- Carries a fieldbus module upright above a travelling carriage.
- Datum: the arm's centre line (x = 0) and drive height (z = 0), on the back of the carriage plate.
- Carriage plate: top edge at z = 183; M8 threads, 18 mm deep, at x = −32 and 12, z = 160.
- Module: 64 × 150 mm, 0.42 kg, centred at x = −10.5, z = 470, held by two M5 screws 174 mm apart.
- Room: a cable bracket stands at x = −60 and a sensor lead runs up at x = 30.
- Motion: 3 m/s² along x; 80 m/s² when the carriage hits its end stop.
- Oil and coolant mist.
- 60 a year.

An end-stop blow along x is the worst case, so the post is a flat plate standing edge-on to it: 79 mm wide, which fills the room between bracket and lead, and 9.5 mm thick.

Its own 2.6 kg weighs more than the module. At 80 m/s² the two make about 52 N m at the M8 screws. Through the screw holes that is 7 MPa, and with the screws 44 mm apart each takes 1.2 kN, under half of the 2.6 kN or so that its friction holds.

The thickness also gives the module's M5 screws over one diameter of thread, so no nuts are needed behind. The foot starts at z = 140 and overlaps the carriage plate by 43 mm.

It is S355, cut by laser and drilled in a jig, with no bends. The plate ends at z = 580, 23 mm above the module's upper screw, since nothing is fixed higher up. A plate that ran on to z = 850 would weigh 4 kg, even with three slots of 20 × 56 mm in its upper part, and with the module make 113 N m. At 2.6 kN a screw the foot would have no reserve: in an end-stop blow the post could slip in its 9 mm holes and lean.

The part in CadQuery (millimetres):

```python
"""Service post, drawn flat: y is the brief's height z, and the face at z = 9.53 lies on the carriage plate."""

import cadquery as cq

PLATE_10 = 9.53
BOTH = (-1, 1)
CLEAR = {3: 3.4, 4: 4.5, 5: 5.5, 6: 6.6, 8: 9, 10: 11, 12: 13.5, 16: 17.5}
TOP_ROW_Z = 160
MAST_FOOT = 140
POST_X, POST_SCREWS_X, POST_TOP = (-50, 29), (-32, 12), 580  # ends just above the module: more plate would only load the foot's screws
IO_SIZE = (64, 44, 150)
IO_Z = 470
UNIT_EAR = 24


def unit_screws(size):
    return [side * (size + UNIT_EAR) / 2 for side in BOTH]


middle = sum(POST_X) / 2
post = (
    cq.Workplane("XY")
    .center(middle, (POST_TOP + MAST_FOOT) / 2)
    .rect(POST_X[1] - POST_X[0], POST_TOP - MAST_FOOT)
    .extrude(PLATE_10)
    .edges("|Z")
    .fillet(6)
)
screw_holes = (
    cq.Workplane("XY")
    .pushPoints([(x, TOP_ROW_Z) for x in POST_SCREWS_X])
    .circle(CLEAR[8] / 2)
    .extrude(PLATE_10)
)
unit_holes = (
    cq.Workplane("XY")
    .pushPoints([(middle, IO_Z + z) for z in unit_screws(IO_SIZE[2])])
    .circle(5 / 2)
    .extrude(PLATE_10)
)

result = post.cut(screw_holes).cut(unit_holes)
```
